Design the rear end of an oil cylinder that pulls with up to 52 kN. It swings on a fixed pin and closes the barrel; only air is on this side of the piston.

Datum: the pivot's centre, x along the cylinder. A spherical roller bearing, 40 × 80 × 28 mm, sits centred on the pin and is greased through a groove in its outer ring. The pin's collar, 60 mm across, begins 17 mm to one side of the centre and a wall stands at 25 mm: the end of a round boss, 51 mm in radius and 50 mm high. On the other side a cap's 49 mm hub holds the bearing's inner ring, and its 92 mm rim lies 22.5 mm from the centre; running close to it keeps the cylinder from rolling.

The barrel, bore 70 mm, ends at x = 69 with an 84 mm spigot that carries an O-ring. Four M10 tie rods on a 104 mm circle, at 45° to the pin, take the whole pull. They must hold the cylinder's far end square to the pivot. 400 a year.

Tie rods that must stay square to the pivot call for eye and bottom in one piece. It is milled from a C45 block.

The eye is 44 mm wide, which leaves 0.5 mm to the cap and 3 mm to the wall. The bearing is pressed in from the wall's side against an 8 mm shoulder; the shoulder's 72 mm bore clears the cap's hub. With a 62 mm outer radius, 22 mm of steel stands round the bearing. Its two sides carry 52 kN at about 27 MPa on average.

The bottom is a plate of 100 × 100 × 26 mm, recessed 12 mm for the barrel. It reaches 25 mm past the wall's face, but begins at x = 55 and so swings round the boss with 4 mm to spare. Each pair of tie rods pulls 26 kN about 15 mm outside the eye's flank, which bends the recessed plate to about 86 MPa. Fillets of 15 mm blend the round eye into the 100 mm wide neck behind the plate.

An M5 breather thread sits 32 mm off the axis, inside the barrel's bore but clear of the eye, so it opens to free air. The grease port is on a flat at the eye's rear.

CAD program (CadQuery, mm):

```python
"""Cylinder bottom. Rear eye and bottom in one piece, so that the tie rods hold the cylinder's far end square to the pivot; x runs along the cylinder."""

import math
import cadquery as cq

LEAD_IN = 1
BEARING_PRESS = 0.01
DRILL_POINT, JIG_DRILL_POINT = 140, 118
SMALL_PORT, SMALL_PORT_PITCH, SMALL_PORT_DEPTH, GREASE_WAY_D = 10, 1, 10, 3  # grease nipples DIN 71412 and plugs DIN 908, M10x1
PIVOT_BEARING = (40, 80, 28)
OUTER_SHOULDER_D = 72
REAR_EYE_R, REAR_EYE_W, REAR_NIPPLE_R, REAR_NIPPLE_TURN = 62, 44, 61, 135
BARREL_SEAT_D = 84
BARREL_SEAT = 12
BOTTOM_X, BOTTOM_T, BREATHER, BREATHER_SPOT = 55, 26, 5, (-32, 0)
TIE_BOLT_COUNT, TIE_BOLT_SIZE, TIE_BOLT_CIRCLE = 4, 10, 104
HEAD_SQUARE = 100


def drill_tip(d, angle=DRILL_POINT):
    return d / 2 / math.tan(math.radians(angle / 2))


def at_nipple(tool):
    """Turns a tool lying along +x to the grease nipple."""
    return tool.rotate((0, 0, 0), (0, 0, 1), REAR_NIPPLE_TURN)


BOTTOM_FACE = cq.Plane(origin=(BOTTOM_X + BOTTOM_T, 0, 0), xDir=(0, 0, -1), normal=(1, 0, 0))
BOTTOM_MOUTH = cq.Plane(origin=(0, 0, -REAR_EYE_W / 2))
BOTTOM_SEAT = (PIVOT_BEARING[1] - 3 * BEARING_PRESS, (REAR_EYE_W + PIVOT_BEARING[2]) / 2)  # N7

side = (
    cq.Workplane("XY")
    .cylinder(REAR_EYE_W, REAR_EYE_R)
    .union(cq.Workplane("XY").box(BOTTOM_X + BOTTOM_T, HEAD_SQUARE, REAR_EYE_W, centered=(False, True, True)))
    .edges("|Z")
    .edges(cq.selectors.BoxSelector((1, -REAR_EYE_R, -REAR_EYE_W), (BOTTOM_X, REAR_EYE_R, REAR_EYE_W)))
    .fillet(15)
)
nipple_flat = cq.Workplane("YZ", origin=(REAR_NIPPLE_R, 0, 0)).rect(REAR_EYE_R, 2 * REAR_EYE_W).extrude(10)
side = side.cut(at_nipple(nipple_flat))

bottom = side.union(cq.Workplane(BOTTOM_FACE).rect(HEAD_SQUARE, HEAD_SQUARE).extrude(-BOTTOM_T))

# pivot bearing
bottom = (
    bottom
    .cut(cq.Workplane(BOTTOM_MOUTH).circle(OUTER_SHOULDER_D / 2).extrude(REAR_EYE_W))
    .cut(cq.Workplane(BOTTOM_MOUTH).circle(BOTTOM_SEAT[0] / 2).extrude(BOTTOM_SEAT[1]))
    .edges(cq.selectors.NearestToPointSelector((0, 0, -REAR_EYE_W / 2)))
    .chamfer(LEAD_IN)
)

# grease nipple and its way to the bearing
core = SMALL_PORT - SMALL_PORT_PITCH
thread_end = REAR_NIPPLE_R - SMALL_PORT_DEPTH
drilled_to = thread_end - 2 * SMALL_PORT_PITCH
way_end = REAR_NIPPLE_R - REAR_EYE_R / 2
grease_way = (
    cq.Workplane("XY")
    .polyline([
        (REAR_NIPPLE_R, 0),
        (REAR_NIPPLE_R, SMALL_PORT / 2),
        (thread_end, SMALL_PORT / 2),
        (thread_end, core / 2),
        (drilled_to, core / 2),
        (drilled_to - drill_tip(core - GREASE_WAY_D), GREASE_WAY_D / 2),
        (way_end, GREASE_WAY_D / 2),
        (way_end - drill_tip(GREASE_WAY_D, JIG_DRILL_POINT), 0),
    ])
    .close()
    .revolve(360, (0, 0), (1, 0))
)
bottom = bottom.cut(at_nipple(grease_way))

# barrel seat, tie rods and breather
bottom = (
    bottom
    .cut(cq.Workplane(BOTTOM_FACE).circle(BARREL_SEAT_D / 2).extrude(-BARREL_SEAT))
    .faces(">X")
    .edges("%CIRCLE")
    .chamfer(LEAD_IN)
    .cut(
        cq.Workplane(BOTTOM_FACE)
        .polarArray(TIE_BOLT_CIRCLE / 2, 180 / TIE_BOLT_COUNT, 360, TIE_BOLT_COUNT)
        .circle(TIE_BOLT_SIZE / 2)
        .extrude(-BOTTOM_T)
    )
    .cut(cq.Workplane(BOTTOM_FACE).center(*BREATHER_SPOT).circle(BREATHER / 2).extrude(-BOTTOM_T))
)

result = bottom
```
